- Holds the ball of a suction valve captive and limits its lift, while liquid flows past and out.
- Sits in a pocket in the valve body's tip, 9.0 mm across and 2.5 mm deep. The pocket's floor is a shoulder round a 7.5 mm ball chamber.
- The ball is 6 mm, of glass. It must stop level with that shoulder, after 1.5 mm of lift.
- The valve's tip seals on a flat floor round a 7.5 mm opening, so nothing may stand proud of the tip.
- The liquid arrives through a 3.5 mm bore, which should stay the narrowest point.
- Strong acids, alkalis and solvents; 15 to 40 °C, steam at 121 °C.
- 10,000 a year, one per dispenser.

The cage is a small disc with holes, wetted all round, so it is turned from PTFE rod and drilled in a jig.

It is 9.08 mm across for the 9.0 mm pocket. The 0.08 mm press holds it with no other fastening, and a 0.3 mm chamfer leads it in. At 2.4 mm thick it ends 0.1 mm below the tip, so the tip alone seals. If it ever creeps, the port's floor catches it after that 0.1 mm.

Three 2.8 mm holes give 18.5 mm², nearly twice the 9.6 mm² of the supply bore. Their centres lie 2.3 mm from the axis, so their outer edges stay inside the 7.5 mm opening. In the middle they leave a land that reaches 0.9 mm from the axis. The ball can wander only 0.75 mm sideways in its chamber, so it always stops on the land and can't plug a hole.

The part in FreeCAD (millimetres):

```python
"""Ball cage, drawn upside down: z = 0 is the valve's tip, and z runs down into the pocket, towards the ball."""

import FreeCAD as App
import Part
from FreeCAD import Vector

TIGHT, SUNK = 0.08, 0.1
CAGE_D, CAGE_L, CAGE_HOLE_D, CAGE_HOLE_R = 9, 2.5, 2.8, 2.3

r = (CAGE_D + TIGHT) / 2
cage = Part.makeCylinder(r, CAGE_L - SUNK, Vector(0, 0, SUNK))
cage = cage.makeChamfer(0.3, [e for e in cage.Edges if e.BoundBox.ZMin > CAGE_L - 0.01])

hole = Part.makeCylinder(CAGE_HOLE_D / 2, CAGE_L, Vector(CAGE_HOLE_R, 0, 0))
holes = [
    hole.rotated(Vector(0, 0, 0), Vector(0, 0, 1), angle)
    for angle in (0, 120, 240)  # the lifted ball lies between the holes
]

result = cage.cut(holes)
Part.show(result)
```
